A caulking gun holds its cartridge in an open cradle: two end plates joined by an upper and a lower rail. This note covers the upper one; the lower is its mirror image.

Measure from the cradle's axis and the front plate's outer face. The front plate is 3 mm thick, then come 254 mm of room and a 2.5 mm rear plate. Each plate's top edge is an arc of 23 mm radius, centred 4.6 mm above the axis. It offers a seat from 18 degrees before the crown, on the open side, to 53 degrees past it.

The cartridge, 50 mm across and 220 mm long, enters sideways. At rest on either rail it may lie at most 3 mm off the axis, and it must not fall out at the far side. The pair shares a pull of 490 N along the axis. Stay within 33 mm of the axis. Outdoor use, 200,000 a year.

The pull is small for steel, so 1 mm S355 will do, blanked and pressed to the seats' 23 mm radius, then welded and powder coated. The strip is 259.5 mm long and ends flush with both plates.

It covers 18 degrees on the open side, where its edge is 26.3 mm above the axis. With the mirrored rail that leaves a 53 mm mouth for the cartridge. On the far side the strip stops at 43 degrees to save weight, but two lobes, 20 mm wide at their tips, reach on to 63 degrees. The cartridge rests on the near edge and these lobes, 2.4 mm off the axis, and can't fall through.

The strip's section is about 25 mm², so half the pull gives 10 MPa. Its centre lies some 5 mm to the far side of the axis, and the bending from that adds about 12 MPa. A pressed bead 1.2 mm high stiffens the long strip against knocks.

The model, in FreeCAD:

```python
"""Upper rail. x runs back from the front plate's outer face, along the axis of the seats' arc, 4.6 mm above the cradle's axis.

z leans 22.5 degrees from the crown toward the far side.
"""

from math import pi, radians, sin

import FreeCAD as App
import Part
from FreeCAD import Vector

REAR_T = 2.5
CRADLE_L = 254
FRONT_T = 3
RAIL_T, RAIL_ARC, LOBE_ARC = 1, 43, 63
RAIL_R, NEAR_ARC = 23, -18  # a cartridge lies between near edge and lobes, close enough to the axis for the plunger to enter
LOBES, LOBE_W, LOBE_FLANK, LOBE_ROOT_R, LOBE_TIP_R = (61, 216.5), 20, 5, 8, 2.5
BEAD, BEAD_ARC, BEAD_R, BEAD_H, BEAD_ROOT_R = (52, 220), 13, 6, 1.2, 4
RAIL_L = FRONT_T + CRADLE_L + REAR_T
RAIL_MID = (NEAR_ARC + LOBE_ARC) / 2


def outline(corners, height):
    """A prism from corners (x, y, radius), standing on the XY plane."""
    points = [Vector(x, y, 0) for x, y, _ in corners]
    body = Part.Face(Part.makePolygon(points + points[:1])).extrude(Vector(0, 0, height))
    for x, y, radius in corners:
        if radius:
            middle = Vector(x, y, height / 2)
            edge = min(body.Edges, key=lambda e: e.CenterOfMass.distanceToPoint(middle))
            body = body.makeFillet(radius, [edge])
    return body


def both_sides(corners):
    return [*corners, *[(-x, y, radius) for x, y, radius in reversed(corners)]]


def rail_form(skin, hand):
    """The room inside a rail and its stiffening bead, grown by skin; z points through the rail's middle."""
    start, end = BEAD
    r = BEAD_R + skin
    d = r * sin(radians(45))
    z = RAIL_R + BEAD_H - BEAD_R
    profile = Part.Wire([
        Part.Arc(Vector(start - r, 0, z), Vector(start - d, -d, z), Vector(start, -r, z)).toShape(),
        Part.LineSegment(Vector(start, -r, z), Vector(end, -r, z)).toShape(),
        Part.Arc(Vector(end, -r, z), Vector(end + d, -d, z), Vector(end + r, 0, z)).toShape(),
        Part.LineSegment(Vector(end + r, 0, z), Vector(start - r, 0, z)).toShape(),
    ])
    bead = Part.Face(profile).revolve(Vector(0, 0, z), Vector(1, 0, 0), 360)

    # two half circles, which meet at the bottom and at the crown
    circle = Part.Circle(Vector(RAIL_L + 15, 0, 0), Vector(-1, 0, 0), RAIL_R + skin)
    section = Part.Wire([circle.toShape(0, pi), circle.toShape(pi, 2 * pi)])
    tube = Part.Face(section).extrude(Vector(-RAIL_L - 30, 0, 0))

    # the bead's root runs along both sides of y = 0; all other edges are centred on it or lie beyond the rail's ends
    form = bead.fuse(tube)
    root = [e for e in form.Edges if abs(e.CenterOfMass.y) > 0.1 and 0 < e.CenterOfMass.x < RAIL_L]
    form = form.makeFillet(BEAD_ROOT_R - skin, root)
    return form.rotated(Vector(0, 0, 0), Vector(1, 0, 0), hand * (RAIL_MID - BEAD_ARC))


def rail_plan(hand):
    near, far, tip = (hand * (RAIL_R + RAIL_T / 2) * sin(radians(arc - RAIL_MID)) for arc in (NEAR_ARC, RAIL_ARC, LOBE_ARC))
    lobe = both_sides([(-LOBE_W / 2 - LOBE_FLANK, far, LOBE_ROOT_R), (-LOBE_W / 2, tip, LOBE_TIP_R)])
    return [(0, near, 0), (0, far, 0), *[(at + x, y, radius) for at in LOBES for x, y, radius in lobe], (RAIL_L, far, 0), (RAIL_L, near, 0)]


hand = 1

strip = (
    outline(rail_plan(hand), 2 * RAIL_R)
    .common(rail_form(RAIL_T, hand))
    .cut(rail_form(0, hand))
    .removeSplitter()
)

result = strip
Part.show(result)
```
